This plate closes the top of a drone's sealed hub. Datum: hub axis, x forward, mm. Six arm blocks below, at 30° + 60°k, have M4 threads at radii 134 and 169, ±12.5 across. Panels 2 thick at apothem 148, bedded in sealant, carry 14 wide tabs at ±35. M3 standoffs: radius 136, every 60° from 0°. Antenna feet, 14 diameter: (−170, ±34), M4, dowel 2.5 placed 4.5 ahead. Battery sockets 16 x 32: (−121.5, ±24), M3 at ±20. Straps, 20 wide: (±48, ±78). Aerials, 6.35: (20, ±104), (120, 0). Cords, 2: (32, ±112). Catch flanges, 12: radius 166, at 90°, 150°, 210° and 270°. Dome seal: radii 153 to 161. A hexagonal board 128 across flats must lift out, and two fingers must reach each arm's plug at radius 78. Each arm pushes inward with 1.4 kN. Spray outside; 100 a year.

The main load lies in the plate's plane, so flat sheet does the job: 2 mm 6061, laser cut and anodised. Every opening comes from the same cut, without tooling.

The seal sets the outline, a circle of radius 161. Six ears run out to radius 178 to cover the arm blocks' outer screws, and two tabs at the rear carry the antenna feet.

The hatch is a hexagon 144 across flats, which leaves 8 mm along the board's flats. Its corners have a radius of 25. On each arm line a bay 44 wide runs out to radius 100, for two fingers. What remains is a closed ring. Six inward pushes put about 1.4 kN round it; across an arm, 78 mm less the 12.5 catch hole, times 2 mm, is 131 mm², so the direct stress there is about 11 MPa. The ring is narrowest past a battery socket: 24 mm from bay to socket, 17 on to the tab slot and 6 to the rim make 47 mm, or 94 mm², and about 15 MPa, which is still low for 6061.

Tab slots have 0.3 mm of play for assembly, and the panels' sealant closes it against the spray. Each dowel sits in a short slot that runs into the foot's screw hole.

CAD program (FreeCAD, mm):

```python
"""Upper plate."""

import math
import FreeCAD as App
import Part
from FreeCAD import Vector


def sin(angle):
    return math.sin(math.radians(angle))


def cos(angle):
    return math.cos(math.radians(angle))


def turned(x, y, angle, about=(0, 0)):
    """A point of a plane, turned anticlockwise."""
    x, y = x - about[0], y - about[1]
    return about[0] + x * cos(angle) - y * sin(angle), about[1] + x * sin(angle) + y * cos(angle)


SIDES = (1, -1)
CLEARANCE = {2.5: 2.9, 3: 3.4, 4: 4.5, 5: 5.5}
ARM_ANGLES = [30 + 60 * k for k in range(6)]
SIDE_ANGLES = [60 * k for k in range(6)]
ROOT_R = 185
SHEET = 2
PANEL_APOTHEM = 148
TAB_WIDTH, TAB_PITCH, TAB_PLAY = 14, 70, 0.3
STANDOFF_R = 136
STANDOFF_SPOTS = [turned(STANDOFF_R, 0, a) for a in SIDE_ANGLES]
ACCESS_APOTHEM, ACCESS_CORNER = 72, 25  # the board lifts out through the deck
BAY_R, BAY_WIDTH = 78, 44  # room for two fingers at each arm's plug
BLOCK_WIDTH = 36
UPPER_EAR = ROOT_R - 7
TOP_SCREWS = [(x, s * 12.5) for x in (-51, -16) for s in SIDES]
CATCH_X = -19
RECEPTACLE_FLANGE = 12
RIM_R = 161
CATCH_ANGLES = ARM_ANGLES[1:5]
CATCH_SPOTS = [turned(ROOT_R + CATCH_X, 0, a) for a in CATCH_ANGLES]
CORD_HOLE = 2.5
CORD_FOOT = (32, 112)
PACK = (195, 77, 65)
STRAP_X, STRAP_WIDTH, STRAP_THICK = 48, 20, 1.5
PACK_SOCKET_SPOTS = [(-121.5, s * 24) for s in SIDES]
PACK_SOCKET = (16, 32)
PACK_SOCKET_SCREWS = 40
RECEIVER_AERIALS, TELEMETRY_AERIAL = [(20, s * 104) for s in SIDES], (120, 0)
SMA_HOLE = 6.5
MAST_X = -170
MAST_Y = 34
FOOT_DOWEL = (2.5, 6)
FOOT_DOWEL_X = 4.5
MAST_SPOTS = [(MAST_X, s * MAST_Y) for s in SIDES]
FOOT_D = 14


def outline(points):
    """A sheet with straight sides through points."""
    corners = [Vector(x, y, 0) for x, y in points]
    return Part.Face(Part.makePolygon(corners + corners[:1])).extrude(Vector(0, 0, SHEET))


def rectangle(x, y, length, width):
    """A rectangular sheet centred on x, y."""
    return Part.makeBox(length, width, SHEET, Vector(x - length / 2, y - width / 2, 0))


def slot(x, y, spacing, width):
    """A round-ended sheet along x, centred on x, y; spacing is between the end centres."""
    left, right, r = x - spacing / 2, x + spacing / 2, width / 2
    a, b = Vector(left, y - r, 0), Vector(right, y - r, 0)
    c, d = Vector(right, y + r, 0), Vector(left, y + r, 0)
    wire = Part.Wire([
        Part.LineSegment(a, b).toShape(),
        Part.Arc(b, Vector(right + r, y, 0), c).toShape(),
        Part.LineSegment(c, d).toShape(),
        Part.Arc(d, Vector(left - r, y, 0), a).toShape(),
    ])
    return Part.Face(wire).extrude(Vector(0, 0, SHEET))


def holes(spots, d):
    return [Part.makeCylinder(d / 2, SHEET, Vector(x, y, 0)) for x, y in spots]


def round_corners(shape, radius, keep):
    """Fillet the upright edges whose distance from the centre passes keep."""
    edges = []
    for e in shape.Edges:
        p = e.CenterOfMass
        if abs(p.z - SHEET / 2) < 0.01 and keep(math.hypot(p.x, p.y)):
            edges.append(e)
    return shape.makeFillet(radius, edges)


def on_arms(spots):
    return [turned(ROOT_R + x, y, a) for a in ARM_ANGLES for x, y in spots]


def around(shape, angle):
    return shape.rotated(Vector(0, 0, 0), Vector(0, 0, 1), angle)


def tab_slots():
    return [
        around(rectangle(PANEL_APOTHEM, s * TAB_PITCH / 2, SHEET + TAB_PLAY, TAB_WIDTH + TAB_PLAY), angle)
        for angle in SIDE_ANGLES for s in SIDES
    ]


PACK_SOCKET_HOLES = [(x, y + s * PACK_SOCKET_SCREWS / 2) for x, y in PACK_SOCKET_SPOTS for s in SIDES]
STRAP_Y = PACK[1] + STRAP_THICK / 2


def access_opening():
    opening = outline([turned(ACCESS_APOTHEM / cos(30), 0, a) for a in SIDE_ANGLES])
    opening = round_corners(opening, ACCESS_CORNER, lambda r: True)
    bays = [around(slot(BAY_R - 10, 0, 20, BAY_WIDTH), a) for a in ARM_ANGLES]
    opening = opening.fuse(bays).removeSplitter()
    return round_corners(opening, 3, lambda r: abs(r - math.hypot(ACCESS_APOTHEM, BAY_WIDTH / 2)) < 0.01)


ear = outline([(148, -45), (UPPER_EAR, -BLOCK_WIDTH / 2 - 1), (UPPER_EAR, BLOCK_WIDTH / 2 + 1), (148, 45)])
ear = round_corners(ear, 2, lambda r: r > RIM_R + 1)

plate = Part.makeCylinder(RIM_R, SHEET)
plate = plate.fuse(
    [around(ear, angle) for angle in ARM_ANGLES]
    + [slot(x + 10, y, 20, FOOT_D + 5) for x, y in MAST_SPOTS]
).removeSplitter()

cuts = holes(on_arms(TOP_SCREWS) + MAST_SPOTS, CLEARANCE[4])
cuts += holes(CATCH_SPOTS, RECEPTACLE_FLANGE + 0.5)
cuts += holes([(CORD_FOOT[0], s * CORD_FOOT[1]) for s in SIDES], CORD_HOLE)
cuts += holes([*RECEIVER_AERIALS, TELEMETRY_AERIAL], SMA_HOLE)
cuts += holes(STANDOFF_SPOTS + PACK_SOCKET_HOLES, CLEARANCE[3])
cuts += [rectangle(x, y, PACK_SOCKET[0] + 0.4, PACK_SOCKET[1] + 0.4) for x, y in PACK_SOCKET_SPOTS]
cuts += [slot(sx * STRAP_X, sy * STRAP_Y, STRAP_WIDTH + 5 - 4, 4) for sx in SIDES for sy in SIDES]
cuts += tab_slots()
plate = plate.cut(cuts)
plate = plate.cut([slot(x + FOOT_DOWEL_X / 2, y, FOOT_DOWEL_X + 0.4, FOOT_DOWEL[0] + 0.1) for x, y in MAST_SPOTS])
plate = plate.cut(access_opening())

result = plate
Part.show(result)
```
